A plastic cover over a drone's electronics comes off often for service. It needs four fixed points inside its skirt, and this part is one of them (48 a year).

Heights are from the top of the deck, radii from the cover's axis. The deck is 3 mm sheet with a 5.5 mm hole at 179.3 mm radius, reached from below. The cover is held by a radial M4 screw 17 mm above the deck, where its inner face is at 187.7 mm. That face leans inward by 3° as it rises. A foam seal on the deck starts at 187.5 mm, and an electronics tray ends at 158 mm. Wind on the whole cover stays below 50 N. Some damp gets in.

The load is trifling, so threads and room decide the shape. A slice of 16 mm round 6061 bar, sawn 24 mm long and anodised, has space for both threads.

An M5 thread, 9 mm deep, takes the screw from below the deck. The M4 thread crosses the post at 17 mm height and runs right through. Its 16 mm of aluminium thread stands up to frequent removal. About 3.6 mm of metal remains between the two holes.

On its 179.3 mm radius the post reaches out to 187.3 mm. That is just inside the foam, and about 0.5 mm from the cover at screw height, so the screw hardly bends the skirt. At the top, where the skirt leans in, 0.1 mm is left.

A round post has no wrong side: the fitter turns it until the cross thread faces the cover's hole, then tightens the foot screw.

The model, in OpenSCAD:

```openscad
// Dome post. The origin is on the post's own axis, at the top of the deck; the cover's axis lies 179.3 mm away, toward -x.

$fn = 96;

PITCH = 0.8;  // M5, ISO 261, coarse
DOME_POST_D = 16;
DOME_POST = 24;
DOME_SCREW_AT = 17;
eps = 1;

// Blind hole up from the origin: the thread at its major diameter, then the tap drill's run-out.
module tapped(m, pitch, thread) {
    translate([0, 0, -eps])
        cylinder(d = m, h = thread + eps);
    cylinder(d = m - pitch, h = thread + 3 * pitch);
}

difference() {
    cylinder(d = DOME_POST_D, h = DOME_POST);

    // M5 from below
    tapped(5, PITCH, 9);

    // M4 across the post
    translate([0, 0, DOME_SCREW_AT])
        rotate([0, -90, 0])
            cylinder(d = 4, h = DOME_POST_D + 2 * eps, center = true);
}
```
